This part hangs the swing gearbox under a robot's turntable, and shifts with it while the gears' mesh is set. Measure from the gearbox's axis and the turntable's underside.

The gearbox is 60 mm across, comes down through the turntable and ends level with its underside. It has a pilot of 40 mm, 3 mm long, a 14 mm shaft, and four M4 threads on a 52 mm circle at 45°. The turntable has four slots for M5 screws, 51 mm to either side and 14 mm inward and outward; they allow 0.5 mm of shift each way. Those screws can be turned only from above.

The gears begin 8 mm below the underside, and a stop lug 27 mm outward of the axis. The teeth push sideways with up to 1.03 kN, and outward with up to 1.3 kN. It is dry inside. We need 150 a year.

With only 8 mm between turntable and gears, a flat plate is the natural form. It is cut by laser from 6.35 mm 6061, which leaves 1.65 mm to the gears, then drilled, countersunk and tapped in a jig.

The turntable's screws are turned from above, so their M5 threads are in the plate itself, 102 × 28 mm apart. No nut has to be held underneath. The gearbox's four M4 screws come from below and are countersunk, because standing heads would reach the gears.

The middle hole is 40.4 mm, a loose fit on the 40 mm pilot. It needn't centre anything: the mesh is set by sliding plate and gearbox together, and the clamped screws then hold them.

The outline is 116 × 52 mm with 10 mm corners. That leaves 7 mm from each M5 thread's centre to the plate's end, and 1 mm to the stop lug, or 0.5 mm once the plate is shifted 0.5 mm outward.

The model, in OpenSCAD:

```openscad
/*
Turret drive plate. Holds the swing gearbox under the turntable.

The origin lies on the gearbox's axis, in the plate's lower face; the turntable's underside is at z = 6.35, and +Y points outward.
*/

$fn = 96;

PLATE_T = 6.35;
GEARBOX_PILOT = 40;
GEARBOX_PCD = 52;
CLEARANCE = 4.5;  // M4
DRIVE1_SLOTS = [for (x = [-51, 51], y = [-14, 14]) [x, y]];
eps = 0.01;


module slab(w, h, r) {
    offset(r = r) square([w - 2 * r, h - 2 * r], center = true);
}


module hole(d, depth) {
    translate([0, 0, -eps]) cylinder(d = d, h = depth + 2 * eps);
}


// A countersunk screw hole going up from z = 0, with a 90 degree head.
module countersunk(m, clearance, depth) {
    head = 2.24 * m;
    rotate_extrude()
        polygon([
            [0, -eps],
            [head / 2 + eps, -eps],
            [clearance / 2, (head - clearance) / 2],
            [clearance / 2, depth + eps],
            [0, depth + eps]
        ]);
}


difference() {
    linear_extrude(PLATE_T) slab(116, 52, 10);

    hole(GEARBOX_PILOT + 0.4, PLATE_T);

    for (angle = [45 : 90 : 315])
        rotate([0, 0, angle])
            translate([GEARBOX_PCD / 2, 0, 0])
                countersunk(4, CLEARANCE, PLATE_T);

    for (spot = DRIVE1_SLOTS)
        translate(spot) hole(5, PLATE_T);
}
```
